To let a joint count its motor's turns, a small gear on the rotor's rear stub drives a steel encoder wheel of 48 teeth, module 0.4 and 20° pressure angle, 15.4 mm away. The stub is aluminium, 8.08 mm across and 4.5 mm long, with a flat 3.7 mm from its axis and a 10 mm collar at its foot; the wheel's teeth cover only the outer 1.7 mm of that length, and the wheel may sit up to 0.05 mm too near. A fixed 14 mm hole surrounds the gear, which turns at up to 3,840 rpm with almost no load, must never bind and gets no oil. The yearly need is 1,000.

Spacing and module settle the teeth: 2 × 15.4 / 0.4 − 48 = 29. That shares no factor with 48, so the pair of angles repeats only after 48 rotor turns.

With no oil and hardly any load, acetal against steel suits the mesh. The gear is turned from rod, its bore broached with the flat that fixes its angle, then hobbed.

The 8.00 mm bore presses on the stub by 0.08 mm, which can push the teeth out by up to 0.04 mm. With the wheel 0.05 mm too near, the mesh could close by 0.09 mm. I therefore cut the teeth 0.08 mm deeper, a profile shift of −0.2, and thin each by 0.03 mm, so play remains. The tips come to 12.2 mm and clear the hole by 0.9 mm. Only the last 1.7 mm is toothed; the rest is a 10.4 mm hub, just below the tooth roots, so the hob runs out freely.

CAD program (CadQuery, mm):

```python
"""Encoder pinion."""

from math import acos, cos, degrees, hypot, pi, radians, sin, sqrt, tan
import cadquery as cq

PRESSURE_ANGLE = 20
ROOT_ROUND = 0.3
STUB_D = 8
STUB_FLAT = 3.7
ENCODER_MODULE = 0.4
PINION_TEETH = 29
ENCODER_THINNING = 0.03
PINION_SHIFT = -0.2  # the pinion is cut small: it swells on its stub, and the wheel may sit up to 0.05 too near
ENCODER_FACE_W = 1.7
PINION_L = 4.5
PINION_HUB_D = 10.4


def polar(r, angle):
    return r * cos(radians(angle)), r * sin(radians(angle))


def tip_d(module, teeth, shift=0):
    return module * (teeth + 2 + 2 * shift)


PINION_D = tip_d(ENCODER_MODULE, PINION_TEETH, PINION_SHIFT)


def flank_points(module, teeth, shift, thinning, root_d, top_d):
    """(radius, half angle of the tooth) at the foot, middle and top of an involute flank."""
    alpha = radians(PRESSURE_ANGLE)
    base = module * teeth / 2 * cos(alpha)
    at_base = (module * (pi / 2 + 2 * shift * tan(alpha)) - thinning) / (module * teeth) + tan(alpha) - alpha
    low, high = (tan(acos(base / max(base, d / 2))) for d in (root_d, top_d))
    rolls = (low, sqrt((low * low + high * high) / 2), high)
    return [(base * hypot(1, t), degrees(at_base - t + acos(1 / hypot(1, t)))) for t in rolls]


def gear_outline(module, teeth, shift, thinning):
    """Involute teeth with round roots, one tooth on +x. The tips stand a little over the blank, which trims them."""
    root_d = module * (teeth - 2.5 + 2 * shift)
    flank = flank_points(module, teeth, shift, thinning, root_d + 2 * ROOT_ROUND * module, tip_d(module, teeth, shift + 0.1))
    (foot_r, foot), (mid_r, mid), (top_r, top) = flank
    step = 360 / teeth
    outline = cq.Workplane("XY").moveTo(*polar(foot_r, -foot))
    for k in range(teeth):
        a = k * step
        outline = (
            outline
            .threePointArc(polar(mid_r, a - mid), polar(top_r, a - top))
            .threePointArc(polar(top_r, a), polar(top_r, a + top))
            .threePointArc(polar(mid_r, a + mid), polar(foot_r, a + foot))
            .threePointArc(polar(root_d / 2, a + step / 2), polar(foot_r, a + step - foot))
        )
    return outline.close()


def pinion_bore():
    half_flat = sqrt((STUB_D / 2) ** 2 - STUB_FLAT ** 2)
    return (
        cq.Workplane("XY")
        .moveTo(STUB_FLAT, -half_flat)
        .threePointArc((-STUB_D / 2, 0), (STUB_FLAT, half_flat))
        .close()
    )


pinion = (
    cq.Workplane("XY")
    .circle(PINION_HUB_D / 2)
    .extrude(PINION_L - ENCODER_FACE_W)
    .faces(">Z")
    .workplane()
    .circle(PINION_D / 2)
    .extrude(ENCODER_FACE_W)
    .intersect(gear_outline(ENCODER_MODULE, PINION_TEETH, PINION_SHIFT, ENCODER_THINNING).extrude(PINION_L))
    .cut(pinion_bore().extrude(PINION_L))
)

result = pinion
```
